This gear drives a robot carriage along a fixed rack. Measure everything forward from the gearbox flange.

The shaft is 14 mm, ends at 35, and has a 17 mm shoulder at 5. Its key is 5 wide and 27 long, and its top stands 9 from the axis. The rack is module 2, 20° pressure angle, 20 wide, and lies from 16 to 36; its pitch line is 20 below the shaft's axis. A bracket with a 50 mm bore surrounds the shaft from 0 to 12. A guard leaves a radius of 25 from 12 to 32.

The tooth force peaks at 900 N, and the carriage runs at up to 1 m/s, both ways, in a dry shop. The mesh needs about 0.15 mm of play. Annual need: 3,000, one per robot.

A pitch radius of 20 mm at module 2 gives 20 teeth, enough to avoid undercut at 20°. The tip radius of 22 leaves 3 mm to the guard. I turn the blank from C45, broach the keyway, hob the teeth and blacken it.

The toothed face is 20 mm wide and ends flush with the shaft, so 19 mm meets the rack. Bending at the root is about 900 / (19 × 2 × 0.32) = 74 MPa, so the teeth need no hardening for strength. They are cut 0.15 mm thin for the play.

A 30 mm hub runs back 10 mm into the bracket's bore, to the shaft's shoulder, which sets the gear's place. The hub is smaller than the 35 mm root circle, so the hob runs out freely. An M4 set screw in the hub presses on the key and stops the gear from creeping forward. It sits at 10, inside the bracket's bore, so it is tightened first; the bracket then passes over the 44 mm gear. The torque of 18 Nm puts about 48 MPa on the key's side.

The part in build123d (millimetres):

```python
"""Pinion. z = 0 is its toothed end, 35 forward of the gearbox flange; z runs back toward the gearbox."""

from dataclasses import dataclass
from math import acos, cos, hypot, pi, radians, sin, tan
from types import SimpleNamespace
from build123d import *

LEAD = 0.3
PITCH = {2: 0.4, 2.5: 0.45, 3: 0.5, 4: 0.7, 5: 0.8, 6: 1, 8: 1.25, 10: 1.5}
MODULE, PINION_TEETH, BACKLASH = 2, 20, 0.15
SERVO = SimpleNamespace(y=105, side=60, gear_l=70, motor_l=125, pilot=50, pilot_l=3, circle=70, shaft=14, shaft_l=35, key=5, leads=(70, 95))  # size 60 gearbox; its shaft's shoulder stands proud of the pilot
PINION = SimpleNamespace(face=20, length=30, hub=30, keyway=9.3, screw=4)
PINION_R = MODULE * PINION_TEETH / 2
UP = (Align.CENTER, Align.CENTER, Align.MIN)


def polar(r, angle):
    return r * cos(radians(angle)), r * sin(radians(angle))


def beside(x, z=0):
    return Plane((x, 0, z), (0, 1, 0), (1, 0, 0))


def broken(points):
    """An outline in which a corner (u, v, c) has a chamfer of c. A negative c is a radius, which is left to the sketch."""
    out = []
    for before, (u, v, *c), after in zip(points[-1:] + points[:-1], points, points[1:] + points[:1]):
        if not c or c[0] < 0:
            out.append((u, v))
            continue
        for q in (before, after):
            share = c[0] / hypot(q[0] - u, q[1] - v)
            out.append((u + (q[0] - u) * share, v + (q[1] - v) * share))
    return out


def outline(points, plane=Plane.XZ):
    with BuildSketch(plane) as sketch:
        Polygon(*broken(points), align=None)
        for u, v, c in (p for p in points if len(p) > 2 and p[2] < 0):
            fillet(sketch.vertices().sort_by_distance((u, v))[0], -c)
    return sketch.sketch


@dataclass
class Holes:
    """Like holes sunk into a face. kind: plain, tap or ream; sink: a counterbore's diameter and depth; mouth: the chamfer on its edge."""
    face: Plane
    spots: list
    d: float
    depth: float
    kind: str = "plain"
    blind: bool = False
    sink: tuple = None
    fine: float = None
    mouth: float = 0

    @property
    def pitch(self):
        return self.fine or PITCH[self.d]

    @property
    def drill(self):
        return {"plain": self.d, "ream": self.d - 0.2}.get(self.kind) or self.d - self.pitch

    @property
    def drill_depth(self):
        return self.depth + self.blind * (3 * self.pitch if self.kind == "tap" else 1 if self.kind == "ream" else 0)

    def places(self):
        """Where the screws' heads bear."""
        return [self.face.location * Pos(x, y, -self.sink[1] if self.sink else 0) for x, y in self.spots]

    def threads(self):
        ends = [[tuple(self.face.from_local_coords((x, y, z))) for z in (0, -self.depth)] for x, y in self.spots]
        return [{"male": False, "d": self.d, "pitch": self.pitch, "from": a, "to": b} for a, b in ends]


def drill(*patterns):
    for h in patterns:
        steps = [(h.d, h.depth), *([(h.drill, h.drill_depth)] if h.drill_depth > h.depth else []), *([h.sink] if h.sink else [])]
        for d, depth in steps:
            with BuildSketch(h.face) as circles:
                with Locations(*h.spots):
                    Circle(d / 2)
            extrude(circles.sketch, -depth, mode=Mode.SUBTRACT)
        if h.mouth:
            with Locations(h.face.offset(-h.mouth)), Locations(*h.spots):
                Cone(h.sink[0] / 2, h.sink[0] / 2 + h.mouth, h.mouth, align=UP, mode=Mode.SUBTRACT)


def pinion_blank():
    bore, tip, hub = SERVO.shaft / 2, PINION_R + MODULE, PINION.hub / 2
    return [(bore, 0), (tip, 0), (tip, PINION.face), (hub, PINION.face), (hub, PINION.length, LEAD), (bore, PINION.length, LEAD)]


PINION_THREAD = Holes(beside(PINION.hub / 2, (PINION.face + PINION.length) / 2), [(0, 0)], PINION.screw, PINION.hub / 2 - PINION.keyway, "tap")

base, root, tip = PINION_R * cos(radians(20)), PINION_R - 1.25 * MODULE, PINION_R + MODULE
involute = lambda r: tan(acos(base / r)) - acos(base / r)
half = lambda r: ((pi * MODULE / 2 - BACKLASH) / (2 * PINION_R) + involute(PINION_R) - involute(r)) * 180 / pi
radii = [base + (tip - base) * (k / 5) ** 1.5 for k in range(6)]
with BuildSketch() as tooth:
    with BuildLine():
        flanks = [Spline(*[polar(r, way * half(r)) for r in radii]) for way in (-1, 1)]
        ThreePointArc(flanks[0] @ 1, (tip, 0), flanks[1] @ 1)
        Polyline(flanks[1] @ 0, polar(root - 1, half(base)), polar(root - 1, -half(base)), flanks[0] @ 0)
    make_face()
with BuildPart() as pinion:
    with BuildSketch():
        Circle(root)
        with PolarLocations(0, PINION_TEETH):
            add(tooth.sketch)
        Circle(SERVO.shaft / 2, mode=Mode.SUBTRACT)
    extrude(amount=PINION.face)
    revolve(outline([(SERVO.shaft / 2, PINION.face), *pinion_blank()[3:]], Plane.YZ), Axis.Z)
    with BuildSketch():
        Rectangle(PINION.keyway, SERVO.key, align=(Align.MIN, Align.CENTER))
    extrude(amount=PINION.length, mode=Mode.SUBTRACT)
    drill(PINION_THREAD)

result = pinion.part
```
